- Locks a slide-out dust cup in a robot vacuum, and gives the hand something to press and pull.
- Datum: the robot's upright axis, at the top of the cup's lid; y backward, z up.
- Lid: polycarbonate, flat, free for joining from y 106. Its rear edge is at y 167.
- Fixed catch above it: a rib 24 mm wide, front face at y 143, lower edge at z 7.2.
- Robot's cover: ribs leave 50 mm of width. In its rim, from y 156.4, is a notch 31.2 mm wide. The rim's top is at z 18.8.
- The cup moves 130 mm backward to come out. Pushed in, it must lock by itself.
- A thumb should open it with under 15 N.
- 200,000 a year.

A bending leaf does the work of hinge, spring and button in one moulding. ABS is springy enough and welds to the polycarbonate lid.

The leaf is welded over its first 10 mm, rises 3.5 mm clear of the lid and runs back to a button in the cover's notch. It is 30 mm wide and 2.3 mm thick. A barb stands 1.3 mm above the catch's lower edge, 25 mm behind the weld. Pressed at the button, 44 mm behind the weld, it frees at about 8 N. The stress is 8 × 44 / 26.5 = 13 MPa, low enough for daily use.

The barb's free face is upright and holds the cup. Its other face is a slope, which pushes the leaf down as the cup goes in.

From the button a wall hangs down behind the cup and ends in a small lip. A finger can't draw the cup out by it: the lip points backward, and the wall stands only 2.5 mm behind the cup. So the button has a rib 2 mm high along its rear edge, for the thumb to pull against. The rib ends 0.3 mm below the rim's top, out of the lidar's view, and the thumb rests 2 mm lower, in front of it. The wall needs its 2.5 mm: the bent leaf tilts the button by 6.4°, which brings the wall's foot, 16 mm below the leaf, 16 × sin 6.4° = 1.8 mm forward. With a gap of 1.2 mm it would strike the cup before the barb is free. The profile is the same across the width, so the mould simply parts in the middle.

The model, in build123d:

```python
"""Latch. A leaf that is welded to the cup's lid at its front end; pressing the button lowers the barb, and the thumb pulls against the rib behind it. Here z counts from the floor: the lid's top is at 68.2."""

from math import radians, sin, tan
from build123d import *

DRAFT = 0.5
COVER_Z = 68.5
RIM = 87
TANK_SEAM = 51
TANK_R = 167
LATCH_HALF = 15
LATCH_ROOT = 118
LATCH_CATCH = 143
PLANES = {"z": (Plane.XY, 1), "x": (Plane.YZ, 1), "y": (Plane.XZ, -1)}


def outline(*corners):
    """A sketch through corners (u, v), or (u, v, radius) where they are rounded."""
    points = [Vector(*c[:2]) for c in corners]
    if sum(a.cross(b).Z for a, b in zip(points, points[1:] + points[:1])) < 0:
        return outline(*corners[::-1])
    arcs = []
    for k, (corner, p) in enumerate(zip(corners, points)):
        radius = corner[2] if len(corner) > 2 else 0
        back, on = (points[k - 1] - p).normalized(), (points[(k + 1) % len(points)] - p).normalized()
        half = radians(back.get_angle(on)) / 2
        arcs.append((p + back * (radius / tan(half)), p + (back + on).normalized() * (radius / sin(half) - radius), p + on * (radius / tan(half))) if radius > 0 else (p, None, p))
    edges = []
    for (a, middle, b), following in zip(arcs, arcs[1:] + arcs[:1]):
        edges += [Edge.make_three_point_arc(a, middle, b)] if middle is not None else []
        edges += [Edge.make_line(b, following[0])] if (following[0] - b).length > 1e-6 else []
    return Face(Wire(edges))


def prisms(sketches, start, end, draft=DRAFT, axis="z"):
    """Extrusions along an axis that have the sketch's size at start and narrow toward end."""
    plane, way = PLANES[axis]
    start, end, solids = start * way, end * way, []
    for face in (f for sketch in (sketches if isinstance(sketches, list) else [sketches]) for f in sketch.faces()):
        solid = Solid.extrude(face.moved(Pos(0, 0, start)), (0, 0, end - start))
        if draft:
            sides = [f for f in solid.faces() if abs(f.normal_at().Z) < 0.5]
            solid = solid.draft(sides, Plane(origin=(0, 0, start), z_dir=(0, 0, end - start)), draft)
        solids.append(solid.moved(plane.location))
    return solids


def pad(sketches, start, end, draft=DRAFT, axis="z"):
    add(prisms(sketches, start, end, draft, axis))


z, root, back, catch = COVER_Z - 0.3, LATCH_ROOT, TANK_R + 2.5, LATCH_CATCH  # the wall's foot swings 1.8 toward the cup
side = outline((root - 10, z), (root, z), (root + 6, z + 3.5), (158.8, z + 3.5), (158.8, RIM - 4.3), (back, RIM - 4.3), (back, TANK_SEAM + 6), (back + 3.4, TANK_SEAM + 6), (back + 3.4, TANK_SEAM + 8), (back + 2, TANK_SEAM + 11),
               (back + 2, RIM - 0.3, 0.8), (back, RIM - 0.3, 0.8), (back, RIM - 2.3), (156.8, RIM - 2.3), (156.8, z + 5.8), (catch, z + 5.8), (catch, 76.7), (catch - 0.8, 76.7), (catch - 6, z + 5.8), (root + 5.2, z + 5.8), (root - 0.8, z + 2.3), (root - 10, z + 2.3))
with BuildPart() as latch:
    pad(side, 0, LATCH_HALF, axis="x")
    pad(side, 0, -LATCH_HALF, axis="x")

result = latch.part
```
